When a robot's arms are lowered between their two drive wheels, some room must be left to get them in; this part then fills the gap on one side. The gap is about 2 mm, is measured on each robot, and lies between a steel wheel face 153 mm across and an iron boss 169 mm across. Eight M16 screws of class 12.9 on a 108 mm circle clamp the joint, which passes 4,200 N m by friction. A 70 mm centring sleeve goes through the middle afterwards, so the part can slip in from the side. 600 a year.

The shim is squeezed hard and must not creep, so it is steel and not a soft packing. Eight screws at about 130 kN press on some 12,300 mm², or 84 MPa, which DC01 sheet bears. At a friction of 0.15 the joint holds 8 × 130 × 0.15 × 0.054 = 8.4 kN m, twice the torque.

It is one flat ring, laser cut from 3 mm sheet and ground down to the measured gap, nominally the 2 mm drawn. Sheet of 2 mm would leave nothing to grind and could not fill a gap that comes out wider. A full ring keeps the faces parallel, which loose washers under the single screws would not ensure.

The outside is 160 mm, so it covers the whole wheel face and stays within the boss. The 71 mm hole lets the sleeve pass with 0.5 mm all round. The eight 18 mm holes leave the screws 1 mm, so the shim need not be placed exactly before they go in.

The part in FreeCAD (millimetres):

```python
"""Arm shim."""

import math

import FreeCAD as App
import Part
from FreeCAD import Vector

MAIN_BEARING_BORE = 160  # taper roller bearing T4DB160
SLEEVE_D = 70
OUTPUT_BOLT_R = 54
OUTPUT_BOLTS = 8
ARM_SHIM = 2  # nominal: ground to the gap that is left between the arms and the wheel of axis 3


def polar(r, angle):
    return Vector(r * math.cos(math.radians(angle)), r * math.sin(math.radians(angle)), 0)


def circle_of(r, count):
    return [polar(r, 360 * k / count) for k in range(count)]


OUTPUT_SPOTS = circle_of(OUTPUT_BOLT_R, OUTPUT_BOLTS)
thickness = ARM_SHIM

piece = Part.makeCylinder(MAIN_BEARING_BORE / 2, thickness)
piece = piece.cut(Part.makeCylinder(SLEEVE_D / 2 + 0.5, thickness))
for spot in OUTPUT_SPOTS:
    piece = piece.cut(Part.makeCylinder(9, thickness, spot))

result = piece
Part.show(result)
```
